On each side of a tracked robot, a spring pushes the front idler wheel outward to keep the track tight. This part carries the spring's foot and a guide post on the hull's side.

Datum: idler axis at mid travel; u points outward along the slide, v square to it, in mm.

- Hull side: M8 threads at (−124, 80), (−209, 53), (−268, 42), (−246, 0).
- Seat for foot and post: 20 mm outboard of the hull.
- Foot: M8 screws at (−108, 33), (−149, 33), (−213, 33), (−246, 33), reaching in 16 mm.
- Post: M12 stub, reaching in 18 mm, at (−137, −55).
- The idler's inner wheel, 115 mm across, comes within 17 mm of the hull and recoils to u = −38.
- Load: 3,400 N along −u, 71 mm from the hull, with knocks.
- Mud and water. One for each side, 60 a year.

The seat lies 20 mm off the hull, so one solid 20 mm plate fills the distance and gives the M8 and M12 threads their full length. It is 6061-T6, cut by laser. All its features run straight through, so the same plate turned over serves the other side.

The spring's push, 71 mm out, gives 240 N m. Shared over the four hull screws, it pulls the foremost with about 1 kN, which M8 takes easily. The outline follows the holes and leaves at least 27 mm from each hull screw's axis to the outer edge.

At full recoil the wheel would run 3 mm into the plate. A 120 mm circle centred at u = −38 is cut out of the front edge and leaves 2.5 mm round the flange. About 17 mm remains between that cut and the axis of the nearest foot screw.

CAD program (FreeCAD, mm):

```python
"""Tension bracket."""

import FreeCAD as App
import Part
from FreeCAD import Vector


def grid(us, vs):
    return [(u, v) for u in us for v in vs]


def both(half, middle=0):
    return (middle - half, middle + half)


CLEAR = {3: 3.4, 4: 4.5, 5: 5.5, 6: 6.6, 8: 9, 10: 11}
FLANGE_D = 115
TENSION = (-38, 40)
TENSION_BRACKET = [(-264, 100, 8), (-108, 108, 3), (-80, 63), (-80, -47, 10), (-125, -78, 10), (-222, -78), (-308, 34)]
BRACKET_T, BRACKET_SCREWS = 20, [(-124, 80), (-209, 53), (-268, 42), (-246, 0)]
GUIDE_AT = (-137, -55)
POT_A = (-229, -133)
POT_SCREWS = grid((*both(32, sum(POT_A) / 2), sum(POT_A) / 2), (33,))
POT_FOOT_SCREWS = [(-108, 33), (-246, 33)]


def prism(span, corners):
    """Extrudes corners (u, v) or (u, v, radius) along Y, over span."""
    points = [Vector(c[0], span[0], c[1]) for c in corners]
    face = Part.Face(Part.makePolygon(points + points[:1]))
    solid = face.extrude(Vector(0, span[1] - span[0], 0))
    for u, v, radius in (c for c in corners if len(c) == 3):
        middle = Vector(u, sum(span) / 2, v)
        edges = [e for e in solid.Edges if e.CenterOfMass.distanceToPoint(middle) < 0.01]
        solid = solid.makeFillet(radius, edges)
    return solid


def holes(span, d, spots):
    return [Part.makeCylinder(d / 2, span[1] - span[0], Vector(u, span[0], v), Vector(0, 1, 0)) for u, v in spots]


span = both(BRACKET_T / 2)
part = prism(span, TENSION_BRACKET)
cuts = holes(span, FLANGE_D + 5, [(TENSION[0], 0)])  # clears the inner wheel at full recoil
cuts += holes(span, CLEAR[8], BRACKET_SCREWS)
cuts += holes(span, 8, POT_FOOT_SCREWS + POT_SCREWS[:2])
cuts += holes(span, 12, [GUIDE_AT])

result = part.cut(cuts)
Part.show(result)
```
